- Stiffens the corner between a sensor column and the head plate that overhangs it, one on each side.
- Datum: the column's axis and the head plate's underside.
- Column: 63.5 mm square tube with a 4.76 mm wall.
- Head plate: reaches 102 mm in front of the axis. A post stands on it, 65 mm in front, and weighs 4 kg with its instruments.
- Arm: a tube as wide as the column leaves its front face. Its top is 95 mm below the head plate.
- Beacon: stands on the arm, beginning 93 mm in front of the axis.
- The truck stops at up to 2.8 m/s2, with the post's weight centred 250 mm above the head plate; the instruments must not nod.
- People reach in here to service the beacon. 600 a year.

The load is small, about 4 kg x 2.8 x 0.25 m = 2.8 N m in a stop. The post's weight in front of the column's axis adds 4 kg x 9.81 x 0.065 m = 2.6 N m, which makes 5.4 N m when the truck stops running forward, so shape still matters more than strength. The post stands in front of the column's face, and a plate on edge at each side takes its moment straight into the column's side walls.

Each gusset is a flat rectangle, 84 x 118 mm, laser cut from 4.76 mm mild steel, the same thickness as the tube's wall it is welded to. It begins at the column's axis, so it overlaps the tube by 32 mm, and ends 9 mm short of the beacon.

Its lower edge comes 23 mm down beside the arm, which closes the corner from the side. The two lower corners are rounded to 5 mm, and the piece is tumbled before welding because hands come near it. Flat and without a bend, it fits either side.

CAD program (CadQuery, mm):

```python
"""Column gusset, drawn lying flat: x runs forward from the column's axis, y up from the head plate's underside."""

import cadquery as cq

T5 = 4.76
COLUMN_X = 278
COLUMN_Z1 = 1535
ARM_Z = 1402
GUSSET_X1 = 362


def make_column_gusset():
    return (
        cq.Workplane("XY")
        .polyline([
            (0, 0),
            (0, ARM_Z - COLUMN_Z1 + 15),
            (GUSSET_X1 - COLUMN_X, ARM_Z - COLUMN_Z1 + 15),
            (GUSSET_X1 - COLUMN_X, 0),
        ])
        .close()
        .extrude(T5)
        .edges("|Z and <Y")
        .fillet(5)
    )


result = make_column_gusset()
```
